Closes a cable window on a robot's elbow and holds the end of a moving harness. Positions are forward of and above the elbow axis; "out" is from the window's machined face.

- Face: 100 to 218 forward, 75 to 143 up, lower front corner cut off. M4 threads at 107 and 211 forward, 92 and 136 up.
- Window: 112 to 206 forward, 82 to 134 up.
- Two sockets go in it: one with a 40 mm body and M4 screws on a 42 mm square, one with a 20 mm body and M3 on a 22 mm square. The large one carries 220 V motor power; the elbow's housing is earthed.
- A harness clamp, 54 high with its bore at mid-height, must hold the cables 240 mm out. Its M5 screws are at 63 forward, 58 up and 29 forward, 92 up.
- The lower arm swings past from 50 to 132 mm out; stay 110 mm from the axis there.

Allow 50 N from the harness. 300 a year, among weld spatter.

One piece of 4.76 mm S235 does both jobs: a flat plate over the window, and a tongue folded out past the arm and folded again into a pad for the clamp. A separate bracket would need its own screws on a face that is already full.

The tongue is 48 mm wide and passes 119 mm from the elbow axis, outside the arm's swing. The pad's outer face is 213 mm out, which puts the clamp's bore at 240. At the tongue's root 50 N makes about 12 N m; on 48 × 4.76² / 6 = 181 mm³ that is 66 MPa.

The large socket sits 177 forward and 108 up, the small one 129 forward and 120 up, so both bodies pass the window. There is no vent beside them: an open 17 mm hole would let spatter in onto the leads behind the window, and the room behind breathes through its other cable ways. The plate is thick enough to be tapped for the socket and clamp screws, so no nuts are needed behind it. It is laser-cut, folded with 5 mm inside radii, tapped in a jig and powder-coated. Coated all over, it would have no sure path to earth, though it carries the 220 V socket: before coating, the whole back of the flat plate is masked, as far as the tongue, so that bare steel is clamped to the housing's machined face. Bare spots round the screws alone would be held off that face by the coat about them.

CAD program (CadQuery, mm):

```python
"""Gland plate.

x is up from the elbow axis and y to the rear of it, so forward is -y; z is out from the window's face.
Levels whose names end in _Y are measured from the robot's middle plane, 72 behind that face."""

import cadquery as cq

ARM_BACK_Y = 204
CLIP_SPAN = 48
PEDESTAL_Y = 70
PLATE = 4.76
CLEAR = {3: 3.4, 4: 4.5, 5: 5.5, 6: 6.6, 8: 9, 10: 11, 12: 13.5}

GLAND_PLATE_SCREWS = [(u, v) for u in (92, 136) for v in (-211, -107)]

# Connectors: screw pitch, screw, tail
LARGE_ROUND, SMALL_ROUND = (42, 4, 40), (22, 3, 20)

ELBOW_SOCKETS = {"power": (LARGE_ROUND, (108, -177)), "signal": (SMALL_ROUND, (120, -129))}
PLATE_Y, TONGUE_X, TONGUE_Z, TONGUE_Y, TONGUE_R = PEDESTAL_Y + 2, -94, (84, 132), ARM_BACK_Y + 76, 5
ELBOW_CLIP, ELBOW_CLIP_TURN = (75, -46), -45

# The upright of the tongue, and the panel that it carries
TONGUE_WIDTH = TONGUE_Z[1] - TONGUE_Z[0]
UPRIGHT_FRONT = TONGUE_X + TONGUE_R
UPRIGHT_BACK = UPRIGHT_FRONT + PLATE
CLIP_PANEL_START = UPRIGHT_BACK + TONGUE_R
CLIP_PANEL_LEVEL = TONGUE_Y - PLATE_Y
TOP = CLIP_PANEL_LEVEL + PLATE


def edges_at(body, *points):
    """The edges whose middles are at the points."""
    return body.newObject([body.edges(cq.selectors.NearestToPointSelector(p)).val() for p in points])


# The back of the first panel, z = 0, is masked from the powder coat: its bare steel earths the plate on the housing
panel = (
    cq.Workplane("XY")
    .polyline([(75, -100), (75, -199), (88, -218), (143, -218), (143, -100)])
    .close()
    .extrude(PLATE)
    .edges("|Z")
    .fillet(6)
)

# The tongue, with its bends still sharp
root = cq.Workplane("XY", origin=(TONGUE_Z[0], -100, 0)).box(
    TONGUE_WIDTH, UPRIGHT_BACK + 100, PLATE, centered=False
)
upright = cq.Workplane("XY", origin=(TONGUE_Z[0], UPRIGHT_FRONT, 0)).box(
    TONGUE_WIDTH, PLATE, TOP, centered=False
)

clip_panel = (
    cq.Workplane("XY", origin=(0, CLIP_PANEL_START, CLIP_PANEL_LEVEL))
    .polyline([
        (TONGUE_Z[0], -TONGUE_R - PLATE), (TONGUE_Z[1], -TONGUE_R - PLATE), (TONGUE_Z[1], 30),
        (100, 62), (84, 62), (45, 23), (45, 5), (TONGUE_Z[0], 5),
    ])
    .close()
    .extrude(PLATE)
)
clip_panel = clip_panel.edges("|Z").edges("<X").edges("<Y").fillet(6)
clip_panel = clip_panel.edges("|Z").filter(lambda e: e.Center().y > CLIP_PANEL_START + 20).fillet(8)

body = panel.union(root).union(upright).union(clip_panel)

# Hollow corners beside the tongue
body = edges_at(
    body,
    (TONGUE_Z[0], -100, PLATE / 2),
    (TONGUE_Z[1], -100, PLATE / 2),
    (TONGUE_Z[0], CLIP_PANEL_START + 5, CLIP_PANEL_LEVEL + PLATE / 2),
).fillet(2)

# Bends, inside and outside
middle = sum(TONGUE_Z) / 2
body = edges_at(
    body, (middle, UPRIGHT_FRONT, PLATE), (middle, UPRIGHT_BACK, CLIP_PANEL_LEVEL)
).fillet(TONGUE_R)
body = edges_at(
    body, (middle, UPRIGHT_BACK, 0), (middle, UPRIGHT_FRONT, TOP)
).fillet(TONGUE_R + PLATE)

# Plate screws
body = body.cut(
    cq.Workplane("XY").pushPoints(GLAND_PLATE_SCREWS).circle(CLEAR[4] / 2).extrude(PLATE)
)

# Sockets and their screws
for (pitch, screw, tail), at in ELBOW_SOCKETS.values():
    plane = cq.Plane(origin=(*at, 0))
    body = body.cut(cq.Workplane(plane).circle((tail + 0.5) / 2).extrude(PLATE))
    body = body.cut(cq.Workplane(plane).rarray(pitch, pitch, 2, 2).circle(screw / 2).extrude(PLATE))

# Cable clip
body = body.cut(
    cq.Workplane("XY", origin=(*ELBOW_CLIP, CLIP_PANEL_LEVEL))
    .polarArray(CLIP_SPAN / 2, ELBOW_CLIP_TURN + 90, 360, 2)
    .circle(5 / 2)
    .extrude(PLATE)
)

result = body
```
